- The emergency stop pad on a robotic mower's back: anyone must be able to hit it, and pull it up again to reset.
- Datum: the floor of its recess in the shell. The recess is 52 mm long, 60 mm wide at the rear and 68 mm at the front.
- The shell around it rises forward, from about 8 mm above the floor at the rear to 27 mm at the front.
- In the middle stands the switch's 9 mm plunger. Its end is 18 mm above the floor and travels 3 mm down. Round it the switch's collar, 20 mm in diameter, stands 6 mm above the floor.
- Load: a 200 N blow by hand.
- Outdoors, in sun and rain. 4,000 a year.

A hand has to find the pad without looking and also grip it to pull it up, so it fills the recess with 1 mm of play and stands some 12 to 16 mm above the shell. Its top slopes by 17°, close to the slope of the shell around it, and the top edges are rounded to 3.5 mm.

It is moulded in red UV-stabilised polycarbonate, which takes blows and doesn't soon turn brittle in the sun, as a cap with 2.5 mm walls. A 13 mm boss hangs from the roof. Its bore takes the plunger for 6 mm and then steps down, so a square blow lands on a shoulder and not on the glue; the glue carries the pull and, with the bore's wall, the tilt from a blow near the edge. 200 N on that ring of 23 mm² is about 9 MPa.

The rim rests 4 mm above the recess floor. After the 3 mm stroke 1 mm is left, and the boss still clears the switch's collar by 3 mm, so a pad that is hit squarely can't touch down before the switch has worked. A blow on the side edge, 31 mm out, also tilts the pad, and a tilt of just under 2° uses up that 1 mm. So before the mould is cut, a sample on the real switch must be pressed at every edge and corner, and the switch must work each time.

CAD program (build123d, mm):

```python
"""Stop pad. z = 0 is its rim, 4 mm above the recess floor; Z is the plunger's axis and X points forward."""

import math
from functools import cache
from build123d import *

DRAFT, PIN_DRAFT = math.tan(math.radians(1.5)), math.tan(math.radians(0.6))
STOP_PAD = [(-25, -29, 8), (25, -33, 8), (25, 33, 8), (-25, 29, 8)]


def outline(points):
    """A face in XY through (x, y) or (x, y, corner radius)."""
    face = Face(Wire.make_polygon([p[:2] for p in points]))
    for x, y, radius in (p for p in points if len(p) > 2):
        face = face.fillet_2d(radius, [face.vertices().sort_by_distance((x, y, 0))[0]])
    return face if face.normal_at().Z > 0 else Face(face.wrapped.Complemented())


def shifted(points, by, closed=True):
    """A line of points moved to its left."""
    line, out = [Vector(*p[:2]) for p in points], []
    for k, p in enumerate(line):
        before = (p - line[k - 1] if closed or k else line[1] - p).normalized()
        after = (line[(k + 1) % len(line)] - p).normalized() if closed or k < len(line) - 1 else before
        q = p + Vector(-before.Y - after.Y, before.X + after.X) * (by / (1 + before.dot(after)))
        turn = math.copysign(1, before.cross(after).Z)
        out.append((q.X, q.Y, *(max(r - turn * by, 0.8) for r in points[k][2:])))
    return out


def inset(points, by):
    """A closed outline, smaller all round."""
    area = sum(p[0] * q[1] - q[0] * p[1] for p, q in zip(points, [*points[1:], points[0]]))
    return shifted(points, by if area > 0 else -by)


def prism(section, axis, start, end):
    """An outline or face drawn out along an axis; its coordinates are (y, z), (x, z) or (x, y)."""
    face = section if isinstance(section, Face) else outline(section)
    plane = {"x": Plane.YZ.offset(start), "y": Plane.XZ.offset(-end), "z": Plane.XY.offset(start)}[axis]
    return Solid.extrude(plane * face, plane.z_dir * (end - start))


def tiers(points, levels):
    """A ruled body through one outline at several (height, inset)."""
    return Solid.make_loft([Pos(0, 0, z) * outline(inset(points, by)).outer_wire() for z, by in levels], ruled=True)


def drafted(points, z0, z1, slope=DRAFT):
    """An outline at z0 that narrows toward z1, or widens if the slope is negative."""
    return tiers(points, [(z0, 0), (z1, slope * abs(z1 - z0))])


def peg(x, y, z0, z1, d, slope=DRAFT):
    """A round pin of diameter d at z0 that widens toward z1."""
    plane = Plane((x, y, z0), z_dir=(0, 0, z1 - z0))
    return Solid.make_cone(d / 2, d / 2 + slope * abs(z1 - z0), abs(z1 - z0), plane) if slope else Solid.make_cylinder(d / 2, abs(z1 - z0), plane)


def stop_pad_skin(t):
    body = (drafted(inset(STOP_PAD, t), -t / 3, 50) & prism([(-40, -5), (40, -5), (40, 40 - t), (-40, 15 - t)], "y", -50, 50)).solid()
    return body.fillet(3.5 - t, max(body.faces(), key=lambda f: f.center().Z).edges())


@cache
def make_stop_pad():
    with BuildPart() as pad:
        add(stop_pad_skin(0))
        add(stop_pad_skin(2.5) - (peg(0, 0, 8, 50, 13, PIN_DRAFT) - peg(0, 0, 8, 14, 9.2, -PIN_DRAFT) - peg(0, 0, 8, 51, 7.5, -DRAFT)), mode=Mode.SUBTRACT)
    return pad.part


result = make_stop_pad()
```
